One cross pin at the front of our winch carries both the rope's roller and the hinged hoop that guides the rope. Distances are from the winch's middle plane, the same on both sides.

The roller turns on two bushes of 14 mm bore, from 57.7 to 72.7 mm. The steel side plates stand at 73 to 78 mm and have 14.3 mm holes. Outside them come a nylon washer to 80.5, the hoop's flattened end with a 14 mm bore to 88.5, and another nylon washer to 91 mm. The washers should be squeezed, so that the hoop stays where it is put.

At peak pull the rope loads the roller with about 8.3 kN, at worst all on one bush. Mud and rain reach everything. We make 150 winches a year.

The worst load sits on one bush, about 10 mm from the middle of its side plate. With the plates 151 mm apart, the bending moment is 8.3 × 10.3 × 140.7 / 151 = 80 Nm. On a 14 mm pin that is about 300 MPa, more than mild steel would bear, so the pin is 42CrMo4.

The diameter is 13.92 mm, which leaves 0.08 mm in the bushes and the hoop. It is the same from end to end, so the pin pushes through the whole stack from one side.

The stack is 182 mm long and the pin 181 mm. An M8 thread, 20 mm deep, in each end takes a screw with a large washer. Because the pin ends 0.5 mm inside the stack on each side, the screws press on the nylon washers and give the hoop its friction.

It is turned from bar, chamfered 0.5 mm at both ends and zinc plated.

The model, in build123d:

```python
"""Hoop pin. Carries the roller and the hoop, with 300 MPa at the peak pull. z runs along the pin from one end; the winch's middle plane is at z = 90.5"""

from math import radians, tan
from build123d import *

RUN = 0.08  # a journal under its bush, a spigot under its bore
EDGE = 0.5  # lead-in chamfers
PITCH = {3: 0.5, 4: 0.7, 5: 0.8, 6: 1, 7: 0.75, 8: 1.25, 9.525: 1.5875, 10: 1.5, 11.11: 1.27, 12: 1.75, 18: 1.5, 36: 2}
CHEEK_Y = 73
CHEEK_T = 5
HOOP_WALL = 4
HOOP_PIN = 14
HOOP_WASHER = 2.5
HOOP_PIN_Y = CHEEK_Y + CHEEK_T + 2 * (HOOP_WASHER + HOOP_WALL)
CUTS = Mode.SUBTRACT
MIDDLE = ((0, 0),)


def flat(v):
    return v.X, v.Y


def outline(*points):
    """A polygon; a third number rounds that corner."""
    with BuildSketch() as sketch:
        with BuildLine():
            Polyline(*[p[:2] for p in points], close=True)
        make_face()
        for p in points:
            if len(p) > 2:
                fillet(sketch.vertices().sort_by_distance((*p[:2], 0))[0], p[2])
    return sketch.sketch


def spun(sketch, on=Plane.XY, at=(0, 0), mode=Mode.ADD):
    """Revolves a half section (r, z) about the plane's normal."""
    origin = on.from_local_coords(at)
    revolve(Plane(origin, x_dir=on.x_dir, z_dir=-on.y_dir) * sketch, Axis(origin, on.z_dir), mode=mode)


def tapped(d, mouth, end, at=MIDDLE, on=Plane.XY):
    """Blind tapped holes, drilled three pitches deeper than the thread."""
    way, core = (1 if end > mouth else -1), round(d - PITCH[d] + 0.01, 1) / 2
    floor = end + way * 3 * PITCH[d]
    for spot in at:
        spun(outline((0, mouth), (d / 2, mouth), (d / 2, end), (core, end), (core, floor), (0, floor + way * core * tan(radians(31)))), on, spot, CUTS)


def stepped(z0, outside, inside=(), edge=EDGE):
    """The half section of a turned piece from z0 up: (diameter, where it ends) outside and inside; corners that stand out are chamfered."""
    stairs = lambda steps: [p for (d, z), below in zip(steps, [z0, *[s[1] for s in steps]]) for p in ((d / 2, below), (d / 2, z))]
    ring = [Vector(p) for p in stairs(outside) + (stairs(inside)[::-1] if inside else [(0, outside[-1][1]), (0, z0)])]
    points = []
    for a, b, c in zip(ring[-1:] + ring, ring, ring[1:] + ring):
        proud = edge and b.X > 0 and (b - a).cross(c - b).Z > 0 and min((b - a).length, (c - b).length) > 2.2 * edge
        points += [b + (a - b).normalized() * edge, b + (c - b).normalized() * edge] if proud else [b]
    return outline(*map(flat, points))


d = HOOP_PIN - RUN
long = 2 * HOOP_PIN_Y - 1
thread = 8
both_ends = True

with BuildPart() as part:
    spun(stepped(0, [(d, long)]))
    tapped(thread, long, long - 2.5 * thread)
    if both_ends:
        tapped(thread, 0, 2.5 * thread)

result = part.part
```
